Half a million of these button head screws a year will clamp brackets to slotted aluminium framing, indoors and dry, in a dark finish. Take the bracket's top face as the datum. The bracket is 3.175 mm thick with a 5.1 to 5.6 mm hole, and 2.3 mm of profile lip lies under it. A nut 4.2 mm thick, tapped No. 10-32 UNF-2B, begins 5.475 mm below the datum, with a countersink 0.2 mm deep, and the slot's floor is at 10.275 mm. Above the datum there is 3 mm of room. The user turns the screw with a 1/8 in hexagon key, which needs 1.78 mm of engagement, at up to 5.4 N·m. That stretches the screw with 5.6 kN.

Length comes first: 9.525 mm (3/8 in) puts 4.05 mm of screw into the nut and stops 0.75 mm above the floor. A 7/16 in screw would hit it.

Preload puts 434 MPa on the 12.9 mm² thread, and twisting raises that to about 560 MPa. Hardened 42CrMo4 carries it and keeps the shallow socket from rounding. The head is 2.4 mm high, with a socket 1.9 mm deep and 3.226 mm across flats, which still takes the key after plating.

At this volume the screw is cold headed from wire and the thread rolled before hardening. That suits the rounded rim, the conical socket floor and the 30° point, which also leads into the nut. The fillet under the head is 5.4 mm across. It strengthens the corner, but the bracket's hole needs a broken edge for the head to seat. The finish is black zinc, baked against hydrogen.

The part in OpenSCAD (millimetres):

```openscad
// Screw.

$fn = 96;

INCH = 25.4;
THREAD_D = 0.19 * INCH;
SCREW_L = 3 / 8 * INCH;
HEAD_D = 0.36 * INCH;
HEAD_H = 2.4;
RIM_H = 0.5;
RIM_R = 0.2;
DOME_R = 4.5;
CROWN_D = 4.4;  // flat round the socket, before the blend
CROWN_R = 1.5;  // its blend into the dome
FILLET_D = 5.4;  // fillet under the head
POINT_D = 3.6;
POINT_ANGLE = 30;
SOCKET_AF = 0.127 * INCH;  // takes a 1/8 in hexagon key after plating (ASME B18.3, upper limit)
SOCKET_DEPTH = 1.9;  // the key engages 1.78 at least
FLOOR_ANGLE = 20;  // cone of the socket's floor
FLOOR_Z = HEAD_H - SOCKET_DEPTH;

eps = 0.01;

function point_length(shank_d) = (shank_d - POINT_D) / 2 / tan(POINT_ANGLE);

// Points of an arc about c, from angle a to angle b
function arc(c, r, a, b, n = 24) =
    [for (i = [0:n]) let (t = a + (b - a) * i / n) c + r * [cos(t), sin(t)]];

// Half section as (radius, height above the bearing face)
module screw_section(shank_d) {
    shank = shank_d / 2;
    rim = [HEAD_D / 2, RIM_H];
    crown = [CROWN_D / 2, HEAD_H];
    fillet_r = FILLET_D / 2 - shank;

    // Centre of the dome's arc through rim and crown
    chord = crown - rim;
    dome = (rim + crown) / 2
        + sqrt(pow(DOME_R, 2) - chord * chord / 4) * [-chord[1], chord[0]] / norm(chord);

    // Angles on the dome where the rim's and the crown's blends meet it
    rim_a = acos((HEAD_D / 2 - RIM_R - dome[0]) / (DOME_R - RIM_R));
    crown_a = asin((HEAD_H - CROWN_R - dome[1]) / (DOME_R - CROWN_R));
    rim_c = dome + (DOME_R - RIM_R) * [cos(rim_a), sin(rim_a)];
    crown_c = dome + (DOME_R - CROWN_R) * [cos(crown_a), sin(crown_a)];
    dome_n = 32;

    polygon(concat(
        [[0, -SCREW_L], [POINT_D / 2, -SCREW_L], [shank, point_length(shank_d) - SCREW_L]],
        arc([FILLET_D / 2, -fillet_r], fillet_r, 180, 90),
        arc([HEAD_D / 2 - RIM_R, RIM_R], RIM_R, -90, 0),
        arc(rim_c, RIM_R, 0, rim_a),
        [for (i = [1:dome_n - 1])
            let (t = rim_a + (crown_a - rim_a) * i / dome_n)
            dome + DOME_R * [cos(t), sin(t)]],
        arc(crown_c, CROWN_R, crown_a, 90),
        [[0, HEAD_H]]
    ));
}

module socket() {
    r = SOCKET_AF / 2;

    translate([0, 0, FLOOR_Z])
        cylinder(r = r / cos(30), h = SOCKET_DEPTH + eps, $fn = 6);

    // Conical floor, its facets parallel to the hexagon's flats
    rotate([0, 0, 180 / $fn])
        rotate_extrude()
            polygon([
                [0, FLOOR_Z - r * tan(FLOOR_ANGLE)],
                [r, FLOOR_Z],
                [r, FLOOR_Z + eps],
                [0, FLOOR_Z + eps]
            ]);
}

shank_d = THREAD_D;

difference() {
    rotate_extrude()
        screw_section(shank_d);
    socket();
}
```
